Nine slippers glide on the tilted plate of an axial piston pump at 2,200 rpm, and this part keeps them from lifting during suction, pushed toward the plate with up to 0.86 kN by a guide whose sphere, of 23.5 mm radius, is centred on the axis in the plane of the pistons' balls. Measured from that plane, the running face lies at 10 mm and the slippers' shoulders, which this part must hold, at 6.3 mm; each slipper has a 17 mm neck below a 24 mm sole, and they stand 40° apart, 37 to 38.9 mm from the axis, each wandering about 1 mm round its mean place. Every slipper arrives already fixed to a 19 mm piston, which has to pass through from the plate's side; the case's wall is 58.5 mm from the axis, hot oil fills it, and 3,000 are needed a year.

A disc with nine holes does this, and the pistons set their size. At 21 mm they pass a 19 mm piston and leave 2 mm round the 17 mm neck, which wanders by 1. Even when a neck touches its hole's edge, the 24 mm sole still laps three quarters of the rim. On a radius of 38 mm, the webs between holes are 5 mm.

The disc is 102 mm across and 3.75 mm thick. Its upper face lies at 6.25 mm, just under the shoulders. In the middle, a spherical seat of 23.55 mm radius takes the guide's push. A thin collar carries this seat up to 9.3 mm, which lengthens it and still clears the running face by 0.7 mm.

I turn it from 31CrMoV9 bar and drill it. The face rubs on nine slippers, so it must be hard, and a thin disc would warp in a quench. Nitriding avoids the quench. The slippers' face is then ground, and the piece blackened.

The model, in OpenSCAD:

```openscad
// Retainer.

$fn = 180;

PISTONS = 9;
GUIDE_R = 23.5;
RETAINER_R = 51;
RETAINER_Z = [2.5, 6.25, 9.3];
RETAINER_PITCH_R = 38;
RETAINER_HOLE = 21;
ARC_STEPS = 16;

PISTON_ANGLES = [for (k = [0 : PISTONS - 1]) 90 + 360 * k / PISTONS];

function on_ball(r, z) = [sqrt(r * r - z * z), z];

// Points (r, z) on a ball about the origin, from height z0 to z1.
function ball_arc(r, z0, z1) =
    let (a0 = asin(z0 / r), a1 = asin(z1 / r))
    [for (i = [0 : ARC_STEPS])
        let (a = a0 + (a1 - a0) * i / ARC_STEPS)
        [r * cos(a), r * sin(a)]];

module retainer_profile() {
    low = RETAINER_Z[0];
    high = RETAINER_Z[1];
    collar = RETAINER_Z[2];
    seat = GUIDE_R + 0.05;

    polygon(concat(
        [
            on_ball(seat, collar),
            [GUIDE_R + 0.9, collar],
            [GUIDE_R + 0.9, high],
            [RETAINER_R, high],
            [RETAINER_R, low]
        ],
        ball_arc(seat, low, collar - 0.5)
    ));
}

module retainer() {
    difference() {
        rotate_extrude() retainer_profile();
        for (a = PISTON_ANGLES)
            rotate([0, 0, a])
                translate([RETAINER_PITCH_R, 0, 0])
                    cylinder(h = 30, d = RETAINER_HOLE, center = true);
    }
}

retainer();
```
